A boring head's 36 mm spigot is held in its holder by two opposed radial screws, and this is that screw: 4,000 a year. Measure radii from the holder's axis.

The screw runs in an M12 x 1 thread through a wall from radius 18 to 32 mm, countersunk 0.75 mm at the outside. It enters a 60-degree conical pocket in the spigot, 12.4 mm wide at radius 18 and 5.5 mm deep with a 6 mm floor. The pocket's axis is offset 0.3 mm toward the holder's mouth, so that the screw wedges the spigot inward.

Clamped, nothing may stand beyond radius 32. Released, the screw must clear radius 18 by 0.5 mm and keep 7 mm of thread engaged. A 6 mm ISO 2936 key tightens it to 35 N m, giving 13 kN of thrust and 17 kN sideways on the point. It is often reused, wet with coolant.

The pocket sets the point: a 60-degree cone ending in a 6 mm flat. With the 0.3 mm offset, the cone meets one flank after entering 5 mm, so the tip stops at radius 13. A length of 18 mm then puts the top at radius 31, which is 1 mm below the surface. Backed out to 18.5, the screw still has about 7.5 mm of thread engaged.

The side load bends the point, so the metal there stays solid. The hexagon is 8 mm deep and its drilled pilot ends 2.2 mm short of the cone. The pilot is 6.2 mm across against 6.08 mm over the flats, so the broach cuts only the corners, and the chips collect in the extra drilled depth.

I use 42CrMo4, hardened to 45 HRC for the cone and key flats. It is turned from bar, broached, hardened and blackened, since plating risks embrittlement. A 0.8 mm chamfer clears the thread's start at the top.

The part in build123d (millimetres):

```python
"""Clamp screw. Z = 0 is its top and +Z points away from the holder's axis, which lies at Z = -31 when clamped."""

from math import radians, tan
from build123d import *

SCREW_D = 12
SCREW_L = 18
SCREW_CHAMFER = 0.8
POINT_D, POINT_ANGLE = 6, 60  # cone that wedges the spigot home
POINT_L = (SCREW_D - POINT_D) / 2 / tan(radians(POINT_ANGLE / 2))
KEY_AF = 6.08  # ISO 4026: 6.02 to 6.14
KEY_DEPTH = 8
KEY_HOLE_D, KEY_HOLE_DEPTH, DRILL_POINT = 6.2, 9.5, 140  # broach's pilot, with chip room under the hexagon
KEY_HOLE_TIP = KEY_HOLE_D / 2 / tan(radians(DRILL_POINT / 2))


def corner(sketch, r, z):
    return sketch.vertices().sort_by_distance((r, z, 0))[0]


with BuildPart() as screw:
    with BuildSketch(Plane.XZ) as outside:
        Polygon((0, -SCREW_L), (POINT_D / 2, -SCREW_L), (SCREW_D / 2, POINT_L - SCREW_L), (SCREW_D / 2, 0), (0, 0), align=None)
        chamfer(corner(outside, SCREW_D / 2, 0), SCREW_CHAMFER)
    revolve(axis=Axis.Z)
    # Drilled pilot, then the broached hexagon
    with BuildSketch(Plane.XZ):
        Polygon((0, -KEY_HOLE_DEPTH - KEY_HOLE_TIP), (KEY_HOLE_D / 2, -KEY_HOLE_DEPTH), (KEY_HOLE_D / 2, 0), (0, 0), align=None)
    revolve(axis=Axis.Z, mode=Mode.SUBTRACT)
    with BuildSketch():
        RegularPolygon(KEY_AF / 2, 6, major_radius=False)
    extrude(amount=-KEY_DEPTH, mode=Mode.SUBTRACT)

result = screw.part
```
